- Shell of a roller that guides plastic film through a slitter. Only the film turns it, so it must be light.
- The film is up to 2100 wide and as thin as 15 µm. It creases if the roller sags more than 0.5 mm.
- The film path is laid out for rollers 120 across.
- Ends: an aluminium head with a ball bearing is shrunk into each, flush with the end. It is 112.09 across and 30 long, with its edges chamfered by 1. The heads' outer faces stand 2160 apart.
- A standing axle, up to 65 thick, runs through the inside.
- Load: 130 N per metre of width, wrapped by up to half a turn: 2 × 130 × 2.1 = 546 N.
- Speed: 350 m/min, which is 928 rpm or 15.5 Hz.
- Halls at 10 to 40 °C. Nine in a machine, 270 a year.

Weight and sag pull against each other here, and an aluminium tube with a 5 mm wall satisfies both. It weighs π × 115 × 5 × 2160 × 2.7×10⁻⁶ = 10.5 kg, where steel would weigh 30 kg and drag on the film.

Film pull and its own weight add up to about 650 N. Spread over the length, they bend it by 5 × 650 × 2160³ / (384 × 69000 × 2.99×10⁶) = 0.41 mm. The tube alone resonates near 69 Hz, far above the 15.5 Hz at which it turns.

It is turned from tube. Each end is bored to 112 for 30 mm, against 110 in between. That leaves a shoulder 1 high, but the head's chamfer takes all but 0.045 of it, too little to stop the head in a warm tube. So the head is laid on a flat plate, outer face down, and the warm tube is set over it until it stands on the plate too: both then end flush. The fit is 0.09 tight. Both pieces are aluminium, so it stays that tight from 10 to 40 °C.

The tube is hard anodised against the rubbing film, and balanced. Both seats are masked first: a layer 0.05 thick grows outward by half its thickness, which would close them by 0.05 and make the fit 0.14 tight.

The model, in CadQuery:

```python
"""Idler tube."""

import cadquery as cq

ROLLER_D = 120
IDLER_SEAT = 112
ROLLER_FACE = 2160
ROLLER_HEAD_L = 30

outer = ROLLER_D
seat = IDLER_SEAT
face = ROLLER_FACE
deep = ROLLER_HEAD_L
edge = 1

half = face / 2
tube = (
    cq.Workplane("XY", origin=(0, 0, -half))
    .circle(outer / 2)
    .circle((seat - 2) / 2)
    .extrude(face)
)

# a seat for the roller head in each end
for end in (">Z", "<Z"):
    tube = tube.faces(end).workplane(origin=(0, 0, 0)).hole(seat, deep)

# lead-ins on the edges of both end faces; the shoulders' corners stay sharp
tube = tube.faces("<Z or >Z").edges().chamfer(edge)

result = tube
```
